- Locks the tilting head of a welding positioner. The welder pulls it right out by hand and pushes it in at another angle.
- It passes through a fixed plate 10 mm thick, a 2 mm gap, and the head's plate, 12 mm thick. Both have reamed 20 mm holes.
- Datum: outer face of the fixed plate. Behind the head's plate, from 24 mm deep, there is free space.
- Shear between the plates: 2.8 kN, steady, with the work hanging on it.
- A bought ball knob, 40 mm, with an M10 thread 18 mm deep, goes on the outer end.
- It must not creep out through vibration.
- A separate clamp takes up play, so easy entry matters more than a close fit.
- Dusty workshop; 600 a year.

Easy entry in a dusty hole asks for play, so the shank is 19.7 mm in the 20 mm holes, with a tapered lead at the nose. Shear is then 2,800 / 305 mm² = 9 MPa, which C45 carries without hardening. It is turned from bar and blackened.

A collar, 24 mm across and 2 mm thick, stops it against the fixed plate. Outside the collar stands an M10 stud, 16 mm long, with a thread relief so that the knob screws down to the collar.

The shank is 33 mm long and so reaches 9 mm past the head's plate. There, 27 mm deep, an M5 hole crosses it for a bought ball plunger. The ball springs out to a radius of 10.4 mm, behind a hole of 10 mm radius, and keeps the pin in until it is pulled. The cross hole lies outside the plane that is sheared.

The part in build123d (millimetres):

```python
"""Index pin."""

from build123d import *

PIN_D = 20
PIN_PLAY = 0.3
COLLAR_D = 24
COLLAR_H = 2
BALL_M = 10
PIN_L, PIN_THREAD, PIN_NECK = 33, 16, (7.7, 3)
DETENT_M = 5
DETENT_Z = -27
PIN_R = (PIN_D - PIN_PLAY) / 2
PIN_END = COLLAR_H + PIN_THREAD
PIN_STEM = [(PIN_R - 1, -PIN_L), (PIN_R, 2 - PIN_L), (PIN_R, 0), (COLLAR_D / 2, 0), (COLLAR_D / 2, COLLAR_H)]
PIN_STUD = [(BALL_M / 2 - 1.2, PIN_END), (BALL_M / 2, PIN_END - 1.2), (BALL_M / 2, COLLAR_H), (COLLAR_D / 2, COLLAR_H)]


def turned(*profile):
    with BuildPart() as body:
        with BuildSketch(Plane.XZ):
            Polygon(*profile, align=None)
        revolve(axis=Axis.Z)
    return body.part


def relief(m, neck, z):
    """The room of a thread's undercut."""
    return Pos(0, 0, z) * make_sleeve(neck[0], m + 1, neck[1])


def make_sleeve(bore, outside, length):
    return turned((bore / 2, 0), (outside / 2, 0), (outside / 2, length), (bore / 2, length))


with BuildPart() as pin:
    add(turned((0, -PIN_L), *PIN_STEM, *PIN_STUD[-2::-1], (0, PIN_END)))
    add(relief(BALL_M, PIN_NECK, COLLAR_H), mode=Mode.SUBTRACT)
    with Locations((0, 0, DETENT_Z)):
        Cylinder(DETENT_M / 2, PIN_D, rotation=(0, 90, 0), mode=Mode.SUBTRACT)

result = pin.part
```
